A hinged lid closes a reactor's round mouth over a capped vial. This part is the lid's lower end. Datum: the centre of its lower face, z up.

- The mouth is a flat ring, 32.4 to 53 mm across, 0.1 mm below the datum when locked.
- The cap is 20.4 mm across and reaches up to z = 5.3. The part centres it.
- A 31 × 4 mm O-ring seals on the mouth. A separate collar backs it: 39 mm bore, 42 mm outside, z = 0 to 8, with a thin lip of 38.6 mm bore at its lower end.
- A sprung pad, 20.3 mm across, has a 17 mm nose below z = 6.5. It must lift 2 mm and not fall out. Its 18 × 1.5 mm O-ring, in a groove at z = 7.3 to 9.3, seals in this part against the vapour.
- A shim and the arm lie on top, from z = 22, with M3 screws at x = ±14.5.
- A sensor lead leaves the pad along y at z = 13.
- A burst pushes up with 1 kN, in solvent vapour.
- 300 a year.

Nearly everything here is round about one axis, so the head is turned from 303 bar, 42 mm across and 22 mm high; only the lead's slot and two screw holes follow.

The O-ring sits 3 mm deep, so its 4 mm cord stands 1 mm proud and the mouth squeezes it by 0.9 mm, or 22%. Two thin lips, 31.4 mm across here and 38.6 mm on the collar, keep it in when the lid opens. The collar makes the groove's outer wall, pressed on a 39.04 mm seat.

The opening tapers from 24 to 21.2 mm and guides the cap in. Above it a 1 mm web with a 17.2 mm hole passes the pad's nose but stops its shoulder. The pad runs in a 20.4 mm bore, open at the top for assembly. The M3 holes are 10 mm deep, with 2.8 mm of wall to that bore. A 4 mm slot lets the lead rise beside the arm. Its floor, at z = 12, stays above the pad's O-ring, which rises to 11.3. But on its way in that ring, squeezed by 0.3 mm, slides over the slot's edges in the bore, and sharp ones could cut it. So they have a smooth 0.5 mm radius, which starts at z = 11.5, still 0.2 mm above the ring's highest place. The slot is milled with 1 mm corners at its floor, so that this radius runs round them without a break.

CAD program (CadQuery, mm):

```python
"""Lid head. It centres the cap. With its collar it makes the seal's groove, whose two lips keep the ring in when the lid opens; the mouth squeezes it by 0.9."""

import cadquery as cq

LID_HEAD_D = 42
LID_HEAD_H = 22
LID_SCREW_X = 14.5
SEAL_DEPTH = 3
SEAL_LIP = (15.7, 0.35)
SEAL_ROOT = 14.5
COLLAR_BORE = 39
COLLAR_H = 8
PAD_Z = 3.5
PAD_SHOULDER = 6.5
PAD_TRAVEL = 2
PAD_NOSE = 17
PAD_BORE = 20.4
HEAD_SLOT = (4, 12, 14)
SLOT_CORNER, SLOT_EDGE = 1, 0.5  # the radii along the slot's floor, and of its edges in the bore


def turned(profile):
    """Revolves (radius, z) about the z axis."""
    return cq.Workplane("XZ").polyline(profile).close().revolve(360, (0, 0, 0), (0, 1, 0))


r, bore, fit, (lip, lip_t), ceiling = LID_HEAD_D / 2, PAD_BORE / 2, COLLAR_BORE / 2 + 0.02, SEAL_LIP, PAD_Z + PAD_TRAVEL
width, floor, end = HEAD_SLOT[0], HEAD_SLOT[1], HEAD_SLOT[2]

# the force cell's lead rises here, beside the arm
lead_way = (
    cq.Workplane("XY", origin=(0, end / 2, floor))
    .slot2D(end + width, width, 90)
    .extrude(LID_HEAD_H)
    .faces("<Z").edges().fillet(SLOT_CORNER)
)

head = turned([
    (12, 0), (lip, 0), (lip, lip_t), (SEAL_ROOT, lip_t), (SEAL_ROOT, SEAL_DEPTH), (fit - 0.3, SEAL_DEPTH), (fit, SEAL_DEPTH + 0.3),
    (fit, COLLAR_H), (r, COLLAR_H), (r, LID_HEAD_H - 3), (r - 3, LID_HEAD_H), (bore, LID_HEAD_H), (bore, PAD_SHOULDER),
    (PAD_NOSE / 2 + 0.1, PAD_SHOULDER), (PAD_NOSE / 2 + 0.1, ceiling), (10.6, ceiling), (10.6, 1.4),
]).cut(lead_way)
head = head.edges().filter(lambda e: abs(e.Center().y - bore) < 0.3).fillet(SLOT_EDGE)  # the pad's O-ring slides over these edges on its way in
head = head.cut(turned([(0, LID_HEAD_H - 2), (bore - 0.4, LID_HEAD_H - 2), (bore + 0.8, LID_HEAD_H + 1), (0, LID_HEAD_H + 1)]))  # the O-ring's lead-in, 1 deep and 0.4 wide
head = head.cut(
    cq.Workplane("XY", origin=(0, 0, LID_HEAD_H))
    .pushPoints([(LID_SCREW_X, 0), (-LID_SCREW_X, 0)])
    .circle(3 / 2)
    .extrude(-10)
)

result = head
```
